The folding mast of an exercise machine is locked by a hand knob with an M10 stud, and this part anchors the stud's weld nut in the frame. It is welded between two steel cheeks whose inner faces are 70 mm apart; the stud runs midway between them, the mast's nose must stay free of the part, and a cradle that takes the mast lies 22 mm below the stud's axis. When a user pulls on the handlebars the stud pulls with up to 2,300 N, and we build 20,000 machines a year for indoor use.

This is a short beam, loaded in the middle and held at both ends. I make it a flat plate, 70 x 44 mm, which fills the gap between the cheeks and reaches down to the cradle.

Thickness is the real choice. Taken as simply supported, the plate bends with 2,300 x 70 / 4 = 40 Nm, and the 11 mm hole leaves 33 mm of width. At 8 mm that gives 114 MPa. At 4 mm it would be 457 MPa, beyond the yield of S355, so I use 8 mm in that steel.

The hole gives the M10 stud 1 mm of play, enough to find the nut when the mast is not quite home. The plate is blanked with its hole in one stroke, the corners are rounded to 4 mm, and it is powder coated with the frame after welding.

The model, in CadQuery:

```python
"""Knob plate."""

import cadquery as cq

BEAM_TUBE = dict(type="box", w=70, h=70, wall=3, r=8)
KNOB_PLATE_HIGH = 44
KNOB_PLATE_T = 8
KNOB_PLATE_CUTS = [(0, 0, 11)]

blank = (
    cq.Workplane("XY")
    .rect(BEAM_TUBE["w"], KNOB_PLATE_HIGH)
    .extrude(KNOB_PLATE_T)
    .edges("|Z")
    .fillet(4)
)

for x, y, d in KNOB_PLATE_CUTS:
    blank = blank.cut(cq.Workplane("XY").center(x, y).circle(d / 2).extrude(KNOB_PLATE_T))

result = blank
```
